Two pressure gauges of a tablet press, 68 mm across, are read through round 72 mm holes in a stainless cabinet door, and the operator should find them at a glance. Each hole needs a border on the door's outer face that leaves the view free and stays within 62 mm of the hole's centre, where the door's top edge runs. It carries no load, but meets chlorine dust, wet cloths and the knocks of a closing door; 120 are needed a year.

To catch the eye on a plain steel door, the border is a flat ring of yellow acrylic. The colour goes right through, so there is no paint for dust and wiping to wear off.

The bore is 72 mm, the same as the hole, and takes nothing from the view. The outside is 90 mm, which leaves 17 mm to the door's top edge. That makes a band 9 mm wide with about 2290 mm² for glue, plenty for a ring of some 5 g, so the door needs no screw holes.

I laser-cut it from 2 mm sheet. At 120 a year a mould would not pay, and a flat ring needs no other step.

CAD program (OpenSCAD, mm):

```openscad
// Gauge trim.

$fn = 192;

PORTHOLE_D = 72;
TRIM_W = 9;
TRIM_T = 2;

eps = 0.01;

module ring(inner, outer, z, height) {
    translate([0, 0, z])
        difference() {
            cylinder(d = outer, h = height);
            translate([0, 0, -eps])
                cylinder(d = inner, h = height + 2 * eps);
        }
}

inner = PORTHOLE_D;
outer = PORTHOLE_D + 2 * TRIM_W;
length = TRIM_T;

ring(inner, outer, 0, length);
```
